- Removable near side of a robot's elbow fork. It carries one support bearing and lets the harness through.
- Datum: elbow axis along y, arm's middle plane y = 0; places (x, z).
- Bearing 110 × 126 × 8, y −55 to −47, in a housing that turns at y = −55. It must float axially. Radial load up to 3.2 kN. The elbow motor stands in the bearing, turns with the housing and ends at y = −65; it comes out this way with its 87 mm adapter.
- Link arm: face at y = −56; M6 threads (−51, −217), (19, −217), (−50, −161), (21, −161); 6 mm dowels (−53, −189), (22, −189), standing out 6. Harness window x −39 to 8, z −231 to −151. Below, the face ends at a step through (−110, −219), (0, −267) and (110, −227), its middle corner rounded to 130.
- Outside flush with the arm: half width 110 and radius 75 at the elbow; half width 98, x −66 to 42 at z = −135.
- Cover seat y = −85; M3 screws (33, 39), (−39, 33), (−48, −63), (29, −69), (−31, −105).
- Clip strip at y = −63: M4 at (0, −101), (0, −91). Earth: M4 at (16, −83).
- IP54; 1,500 yearly.

The cheek continues a curved arm and hides a cable tunnel, so I sand cast it in A356, have it heat treated to T6, mill the joints and paint it.

The journal is milled out of the casting: 109.98 mm across for an easy fit in the bearing, with a 104 mm bore for the motor and the harness. Its shoulder stands 0.3 mm back from the bearing, which can therefore float.

The foot is the hard-worked place. At 189 mm, 3.2 kN makes 605 Nm. Four M6 screws at about 10 kN hold 4 × 10 kN × 0.15 × 45 mm = 270 Nm by friction. The dowels, 75 mm apart, take the other 335 Nm, about 4.5 kN each, and the front one the 3.2 kN itself as well. Beside the harness tunnel the foot is left solid. One dowel has a reamed hole, the other a slot pointing at it, so the cheek goes on whatever their spacing scatters.

Round the journal the floor is 6 mm thick, and the cover lies in a recess at y = −85.

Each of the cover's screw bosses is joined to the wall beside it by a web 10 mm wide, over its full height. Free-standing bosses would leave gaps of only 0.6 to 3 mm, too little for core sand. The 104 mm bore also undercuts more than half the foot of the upper two, and there the webs hold them.

The model, in CadQuery:

```python
"""Link cheek. The origin is the shoulder axis, 455 mm below the elbow axis: take 455 from a z here to get the brief's."""

import math
import cadquery as cq


def polar(radius, angle, at=(0, 0)):
    return at[0] + radius * math.cos(math.radians(angle)), at[1] + radius * math.sin(math.radians(angle))


def oblong(u0, u1, v0, v1, radius=0):
    return (u0, v0, radius), (u1, v0, radius), (u1, v1, radius), (u0, v1, radius)


LINK_LENGTH = 455
ELBOW = (0, LINK_LENGTH)  # the elbow axis
PITCH = {3: 0.5, 4: 0.7}
CLEAR = {6: 6.6}
DRAFT = 2
STOCK = 2
LEAD_IN = 0.5
RING_PLAY = 0.02
RING_FLOAT = 0.3
A3_BEARING = (110, 126, 8)
LINK_ROWS = (
    ((-88, 0), (88, 0), 2, 2, 28, 8, 46, 54),
    ((-84, 35), (82, 35), 2, 2, 28, 8, 46, 54),
    ((-79, 79), (65, 79), 2, 2, 29, 7, 46, 54),
    ((-75, 128), (49, 128), 2, 2, 32, 7, 47, 55),
    ((-70, 190), (35, 190), 2, 2, 46, 6, 60, 70),
    ((-67, 255), (35, 255), 3, 3, 62, 5, 73, 85),
    ((-66, 320), (42, 320), 3, 3, 73, 5, 84, 98),
    ((-70, 382), (58, 382), 3, 3, 78, 6, 90, 107),
    ((-74, 425), (71, 425), 3, 3, 80, 6, 93, 110),
    ((-75, LINK_LENGTH), (75, LINK_LENGTH), 3, 3, 80, 6, 93, 110))
HUB_HALF = 55
CAP_GAP = 0.5
CHEEK_FACE, CHEEK_WALL, CHEEK_SCREW_SEAT, SEAM_GAP = -56, 6, -62, 0.3
CHEEK_OUTLINE = ((-110, 236, 10), (0, 188, 130), (110, 228, 10), (110, 560, 10), (-110, 560, 10))
CHEEK_SCREWS, CHEEK_DOWELS, CHEEK_DOWEL = [(-51, 238), (19, 238), (-50, 294), (21, 294)], [(-53, 266), (22, 266)], (6, 16)
CHEEK_SLOT = (8, 2.5)  # length and corner radius: the cheek takes the rear dowel in a slot that points at the front one
CHEEK_WINDOW = oblong(-39, 8, 224, 304, 12)  # the joint round it is closed with flange sealant, which is not drawn
TEARDROP = ((-64, 519, 63), (-64, 385, 150), (-44, 337, 32), (6, 337, 48), (44, 381, 140), (64, 434, 100), (64, 519, 63))
TEARDROP_LEVEL = -85
TEARDROP_LEDGE = 7
TEARDROP_SCREWS = [polar(51, 50, ELBOW), polar(51, 140, ELBOW), (-48, 392), (29, 386), (-31, 350)]
TEARDROP_WEBS, WEB_WIDTH, WEB_REACH = (50, 140, 190, -32, 200), 10, 12  # angle from each screw to the wall beside it; the reach ends inside the wall
STRIP_SCREWS = [(0, 354), (0, 364)]
STRIP_LEVEL = -63
CHEEK_EARTH, CHEEK_EARTH_LEVEL = (16, 372), -68


def spot(place, level):
    return cq.Vector(place[0], level, place[1])


def corners(outline, inset=0.0):
    """Start, middle and end of each corner's arc, with the outline moved inward by inset."""
    found = []
    for k, (u, v, radius) in enumerate(outline):
        here = cq.Vector(u, v, 0)
        come = (here - cq.Vector(*outline[k - 1][:2], 0)).normalized()
        go = (cq.Vector(*outline[(k + 1) % len(outline)][:2], 0) - here).normalized()
        half = math.atan2(come.cross(go).z, come.dot(go)) / 2
        inward = cq.Vector(0, 0, 1).cross(come + go).normalized()
        here = here + inward * (inset / math.cos(half))
        radius = max(radius - inset * math.copysign(1, half), 1) if radius else 0
        leg, rise = radius * abs(math.tan(half)), math.copysign(radius * (1 / math.cos(half) - 1), half)
        found.append([(p.x, p.y) for p in (here - come * leg, here + inward * rise, here + go * leg)])
    return found


def contour(outline, level, inset=0.0):
    arcs = [[spot(p, level) for p in arc] for arc in corners(outline, inset)]
    edges = []
    for arc, after in zip(arcs, arcs[1:] + arcs[:1]):
        if (arc[2] - arc[0]).Length > 1e-6:
            edges.append(cq.Edge.makeThreePointArc(*arc))
        if (after[0] - arc[2]).Length > 1e-6:
            edges.append(cq.Edge.makeLine(arc[2], after[0]))
    return cq.Wire.assembleEdges(edges)


def slope(angle):
    return math.tan(math.radians(angle))


def prism(outline, start, end, inset=0.0, draft=0.0):
    """An outline drawn from one level to another; with draft it narrows on the way."""
    first = contour(outline, start, inset)
    if draft:
        return cq.Solid.makeLoft([first, contour(outline, end, inset + abs(end - start) * slope(draft))], True)
    return cq.Solid.extrudeLinear(cq.Face.makeFromWires(first), cq.Vector(0, end - start, 0))


def spun(place, profile):
    """A profile of (radius, level) revolved about the axis through a place."""
    return (
        cq.Workplane("XY", origin=(place[0], 0, place[1]))
        .polyline(profile)
        .close()
        .revolve(360, (0, 0, 0), (0, 1, 0))
        .val()
    )


def rod(place, d, start, end, draft=0.0):
    """A cylinder from one level to another; with draft it narrows on the way."""
    tip = d / 2 - abs(end - start) * slope(draft)
    return spun(place, [(0, start), (d / 2, start), (tip, end), (0, end)])


def skin_section(row, wall, half=False):
    """A link's section: crowned back and front, chamfer bands and crowned sides. With wall: the room inside."""
    first, second, fall_first, fall_second, edge, band, crease, crown = row
    a, b = spot(first, 0), spot(second, 0)
    along, reach = (b - a).normalized(), (b - a).Length / 2 - wall
    edge, band, crease, crown = edge - 0.6 * wall, band - 0.35 * wall, crease - wall, crown - wall

    def at(u, y):
        return (a + b) * 0.5 + along * u + cq.Vector(0, y, 0)

    edges = []
    for y in (1, -1):
        creases = []
        for u, fall in ((-1, fall_first), (1, fall_second))[int(half):]:
            shoulder = at(u * (reach - fall), y * edge)
            creases.append(u * (reach - fall - band))
            edges += [cq.Edge.makeBezier([at(u * reach, 0), at(u * (reach - slope(DRAFT) * edge / 2), y * edge / 2), shoulder]),
                      cq.Edge.makeLine(shoulder, at(creases[-1], y * crease))]
        if half:
            edges.append(cq.Edge.makeBezier([at(creases[0], y * crease), at(creases[0] / 2, y * crown), at(0, y * crown)]))
        else:
            edges.append(cq.Edge.makeBezier([at(creases[0], y * crease), at(sum(creases) / 2, y * (2 * crown - crease)), at(creases[1], y * crease)]))
    if half:
        edges.append(cq.Edge.makeLine(at(0, -crown), at(0, crown)))
    return cq.Wire.assembleEdges(edges)


def skin(rows, wall=0.0):
    """A link's body, lofted through its rows, with a round head at each end."""
    body = cq.Solid.makeLoft([skin_section(row, wall) for row in rows])
    middles = [(spot(row[0], 0) + spot(row[1], 0)) * 0.5 for row in rows]
    faces = [f for f in body.Faces() if f.geomType() != "PLANE"]
    for end, inner in ((0, 1), (-1, -2)):
        pivot = (spot(rows[end][1], 0) - middles[end]).cross(middles[end] - middles[inner]).normalized()
        section = cq.Face.makeFromWires(skin_section(rows[end], wall, half=True))
        head = cq.Solid.revolve(section, 180, middles[end], middles[end] + pivot)
        faces += [f for f in head.Faces() if f.geomType() != "PLANE"]
    return cq.Solid.makeSolid(cq.Shell.makeShell(faces)).fix()


def blind_hole(place, d, top, floor, drill, overrun):
    """A blind tapped or reamed hole, which is drilled deeper."""
    down = math.copysign(1, floor - top)
    bottom = floor + down * overrun
    return spun(place, [(0, top), (d / 2, top), (d / 2, floor), (drill / 2, floor), (drill / 2, bottom),
                        (0, bottom + down * drill / 2 * slope(31))])


def tapped(place, size, top, depth):
    return blind_hole(place, size, top, top + depth, round(size - PITCH[size] + 0.01, 1), 2 * PITCH[size])


JOURNAL_END = A3_BEARING[2] - HUB_HALF


def webbed_boss(place, angle):
    """The outline of a cover screw's boss with its web: round about the screw, and drawn out to the wall at that angle."""
    r = WEB_WIDTH / 2
    return [(*polar(v, angle + 90, polar(u, angle, place)), radius) for u, v, radius in ((-r, -r, r), (WEB_REACH, -r, 0), (WEB_REACH, r, 0), (-r, r, r))]


def cheek_form():
    return (
        skin(LINK_ROWS)
        .intersect(prism(CHEEK_OUTLINE, CHEEK_FACE + STOCK, -120, -STOCK, DRAFT))
        .cut(prism(TEARDROP, TEARDROP_LEVEL - STOCK, -120, STOCK, -DRAFT))
        .fuse(rod(ELBOW, A3_BEARING[0] + 9, CHEEK_FACE, JOURNAL_END + STOCK, DRAFT))
    )


def cheek_core():
    floor = CHEEK_FACE - CHEEK_WALL
    tunnel = (
        prism(oblong(-39, 8, 280, 365, 4), floor, -120)
        .fuse(prism(CHEEK_WINDOW, -100, -35, -2, DRAFT))
        .intersect(skin(LINK_ROWS, CHEEK_WALL))
        .cut(prism(TEARDROP, TEARDROP_LEVEL + 3, -120, -5))
    )
    return (
        prism(TEARDROP, floor, -112, TEARDROP_LEDGE - 1, DRAFT)
        .fuse(tunnel)
        .cut(*[prism(webbed_boss(p, angle), floor + 1, -120, 0, -DRAFT) for p, angle in zip(TEARDROP_SCREWS, TEARDROP_WEBS)])
        .cut(*[rod(p, 9, STRIP_LEVEL - STOCK, floor + 1) for p in STRIP_SCREWS],
             rod(CHEEK_EARTH, 12, CHEEK_EARTH_LEVEL - STOCK, floor + 1))
        .fuse(rod(ELBOW, A3_BEARING[0] - 10, floor - 1, -25, DRAFT))
    )


def dowel_slot(x, z):
    (length, radius), width = CHEEK_SLOT, CHEEK_DOWEL[0]
    return oblong(x - length / 2, x + length / 2, z - width / 2, z + width / 2, radius)


cheek = cheek_form().cut(cheek_core())

# the inner side: journal, joint face, bore, screws and dowels
spigot = (A3_BEARING[0] - RING_PLAY) / 2
ring_floor = -HUB_HALF - RING_FLOAT
cheek = (
    cheek
    .cut(prism(oblong(-700, 700, -700, 700), JOURNAL_END, JOURNAL_END + 30))
    .cut(spun(ELBOW, [(spigot, ring_floor), (spigot, JOURNAL_END - LEAD_IN), (spigot - LEAD_IN, JOURNAL_END),
                      (90, JOURNAL_END), (90, ring_floor)]))
    .cut(prism(oblong(-95, 95, 180, 550, 10), CHEEK_FACE, JOURNAL_END)
         .cut(rod(ELBOW, A3_BEARING[0] + 5, CHEEK_FACE, JOURNAL_END)))
    .cut(prism(((-110, 160, 0), (110, 160, 0), (*CHEEK_OUTLINE[2][:2], 0), CHEEK_OUTLINE[1], (*CHEEK_OUTLINE[0][:2], 0)),
               -82, CHEEK_FACE, -SEAM_GAP))
    .cut(rod(ELBOW, A3_BEARING[0] - 6, CHEEK_FACE - CHEEK_WALL - 1, JOURNAL_END))
    .cut(*[rod(p, CLEAR[6], CHEEK_SCREW_SEAT, CHEEK_FACE) for p in CHEEK_SCREWS])
    .cut(blind_hole(CHEEK_DOWELS[1], CHEEK_DOWEL[0], CHEEK_FACE, CHEEK_FACE - 7, 5.8, 1))
    .cut(prism(dowel_slot(*CHEEK_DOWELS[0]), CHEEK_FACE - 7, CHEEK_FACE))
)

# the outer side: cover seat, screw seats and threads
cheek = (
    cheek
    .cut(prism(TEARDROP, TEARDROP_LEVEL, -112, -CAP_GAP))
    .cut(*[rod(p, 11, -92, CHEEK_SCREW_SEAT) for p in CHEEK_SCREWS])
    .cut(rod(CHEEK_EARTH, 13, CHEEK_EARTH_LEVEL - STOCK - 1, CHEEK_EARTH_LEVEL))
    .cut(*[rod(p, 11, STRIP_LEVEL - STOCK - 1, STRIP_LEVEL) for p in STRIP_SCREWS])
    .cut(*[tapped(p, 3, TEARDROP_LEVEL, 8) for p in TEARDROP_SCREWS])
    .cut(tapped(CHEEK_EARTH, 4, CHEEK_EARTH_LEVEL, 7.5))
    .cut(*[rod(p, 4, STRIP_LEVEL, CHEEK_FACE) for p in STRIP_SCREWS])
)

result = cq.Workplane(obj=cheek)
```
